Below a hoist's rope, a handle must turn endlessly under load, and this part carries it. Heights are from the top face of a load cell, which has an M12 thread going down and a 3 mm cross hole 10 mm below that face. A slip ring with a 25 mm bore sits from 22 to 60 mm. From 60 to 85 mm this part turns in a 20.1 mm bore of the swivel's housing, which hangs from the rope. A thrust ball bearing, 20 mm bore and 10 mm high, ends at 95 mm. Above it come a 5 mm washer and an M12 castle nut 15 mm high. The load is 1,890 N, plus sideways pushes from the operator. Both threaded joints are tightened to 40 N m and must never unscrew, since a person stands beside the load. Used indoors, 300 a year.

If this piece lets go, the load falls, so I look at the threads first. Tightening to 40 N m puts about 17 kN in an M12 stud. At the 9.4 mm relief beside each shoulder that is some 240 MPa, while the load alone adds 27 MPa at most. Quenched and tempered 42CrMo4 takes this with a good margin.

The stem is turned in steps that follow its neighbours: 24.95 mm through the slip ring, 19.99 mm through the bearing, and a shoulder at 95 mm for the washer. The lower stud is 17 mm long, and the broad 25 mm shoulder above it keeps the joint shut under a sideways push.

Flats 22 mm apart, from 3 to 15.7 mm, take a spanner below the slip ring.

Each stud gets a 3 mm cross hole for a pin. It is drilled last, through the tightened load cell and a slot of the nut, so the joints are fully tight and pinned as well. The pieces then stay together as a set.

The model, in OpenSCAD:

```openscad
// Swivel stem.

$fn = 96;

eps = 0.01;

SLIDE = 0.01;
PLAY = 0.05;
SWIVEL_Z = 1625;
SWIVEL_RING_ROOM = 16;
SWIVEL_WEB = 25;
THRUST_BORE = 20;  // 51104
THRUST_WIDTH = 10;
STEM_WASHER_T = 5;  // DIN 6340 and DIN 935, M12
CASTLE_H = 15;
CASTLE_SLOT = 5;
THRUST_Z = SWIVEL_Z + SWIVEL_RING_ROOM + SWIVEL_WEB;
SLIP_RING_BORE = 25;
LOAD_CELL_H = 54;
STUD_L = 17;
LOCK_PIN_D = 3;
LOCK_PIN_DEPTH = 10;
SPANNER_W = 12.7;
STEM_FLATS_ACROSS = 22;
STEM_FLATS_Z = 3;
HEAD_Z = 1503;
HEAD_FLOOR = 24;
CELL_Z = HEAD_Z + HEAD_FLOOR;
STEM_Z = CELL_Z + LOAD_CELL_H;

CASTLE_Z = THRUST_Z + THRUST_WIDTH + STEM_WASHER_T;
CASTLE_PIN_Z = CASTLE_Z + CASTLE_H - CASTLE_SLOT + 2;
CELL_PIN_Z = STEM_Z - LOCK_PIN_DEPTH;

module spanner_flats(d, across, z) {
    for (side = [0, 1])
        mirror([0, side, 0])
            translate([-d / 2, across / 2, z])
                cube([d, d, SPANNER_W]);
}

// Drilled once the joint is tight, through the cell's cross hole or a slot of the castle nut; the pieces then stay together as a numbered set.
module pin_hole(z) {
    translate([0, 0, z])
        rotate([90, 0, 0])
            cylinder(d = LOCK_PIN_D, h = 12 + 2 * eps, center = true);
}

// Outline of an M12 stud with its relief at the shoulder and a chamfer at the free end.
function stud(z0, z1, at_foot, c = 1.2) = at_foot
    ? [[9.4 / 2, z0], [9.4 / 2, z0 + 3], [6, z0 + 3], [6, z1 - c], [6 - c, z1]]
    : [[6 - c, z0], [6, z0 + c], [6, z1 - 3], [9.4 / 2, z1 - 3], [9.4 / 2, z1]];

// Outline of a plain step, chamfered at its top.
function step(d, z0, z1, c = 0.4) =
    [[d / 2, z0], [d / 2, z1 - c], [d / 2 - c, z1]];

STEM_COLLAR = SWIVEL_Z + SWIVEL_RING_ROOM - 0.4 - STEM_Z;
STEM_SHOULDER = THRUST_Z + THRUST_WIDTH - STEM_Z;
STEM_END = CASTLE_Z + CASTLE_H + 1.5 - STEM_Z;
STEM_PINS = [CELL_PIN_Z - STEM_Z, CASTLE_PIN_Z - STEM_Z];

module stem() {
    difference() {
        rotate_extrude()
            polygon(concat(
                [[0, -STUD_L]],
                stud(-STUD_L, 0, false),
                step(SLIP_RING_BORE - PLAY, 0, STEM_COLLAR),
                step(THRUST_BORE - SLIDE, STEM_COLLAR, STEM_SHOULDER),
                stud(STEM_SHOULDER, STEM_END, true),
                [[0, STEM_END]]
            ));
        spanner_flats(SLIP_RING_BORE, STEM_FLATS_ACROSS, STEM_FLATS_Z);
        for (z = STEM_PINS)
            pin_hole(z);
    }
}

stem();
```
